We need the insulating leaf that lies between a flat electric heater and the metal under it, on the outside of a vacuum oven's chamber. The chamber is earthed; the heater may stand at 220 V. The heater's 62 W should pass through with little temperature drop, and its ribbon may reach 330 °C by estimate.

Measure from the heater's centre. Below lies an aluminium plate, 210 x 74 mm. Four M4 studs pass through at 98 mm lengthwise and 24 mm across; their weld flanges are 5.5 mm wide. Above lies another insulating sheet, 1 mm thick, that ends at 111 mm. The live ribbon is 62 mm wide. Beyond the plate, at 118 mm, the heater has a live rivet at each end, whose head hangs to 0.25 mm above your leaf. The live terminals there are 12 mm wide and reach 125 mm.

Each oven has eight heaters, which makes 16,000 leaves a year.

Mica stands the ribbon's heat and insulates while thin, so I use 0.5 mm sheet. If all 62 W went inward through the 210 x 74 mm area, at about 0.3 W/mK the drop would be 62 x 0.0005 / (0.3 x 0.0155) = 7 K.

The main field matches the plate, 210 x 74 mm. It reaches almost 6 mm past the ribbon on each side, which is the path a leakage current would have to creep.

The sheet above stops short of the rivets, so this one alone lies between their heads and the chamber. A tongue 30 mm wide therefore runs out at each end, to 258 mm overall: 4 mm past the terminals, and 9 mm wider than they are on each side.

Four 6.5 mm holes leave room round the studs. All corners of the outline have a 2 mm radius, as a sharp inner corner would start a crack in brittle sheet. At 16,000 a year a steel-rule die cuts outline and holes in one stroke.

The part in CadQuery (millimetres):

```python
"""Inner mica."""

import cadquery as cq

SIDES = (-1, 1)
OVER_FLANGE = {3: 5.3, 4: 6.5}
MICA = 0.5
CARD_L = 252
CARD_W = 62
CARD_TONGUE = 30
CREEPAGE = 6
BRACE_L = 210
BRACE_W = CARD_W + 2 * CREEPAGE
HEATER_STUDS = [(sx * 98, sy * 24) for sx in SIDES for sy in SIDES]

long = CARD_L + CREEPAGE
wide = BRACE_W
t = MICA

leaf = (
    cq.Workplane("XY")
    .box(BRACE_L, wide, t, centered=(True, True, False))
    .union(cq.Workplane("XY").box(long, CARD_TONGUE, t, centered=(True, True, False)))
    .edges("|Z")
    .fillet(2)
    .faces(">Z")
    .workplane(origin=(0, 0, 0))
    .pushPoints(HEATER_STUDS)
    .hole(OVER_FLANGE[4])
)

result = leaf
```
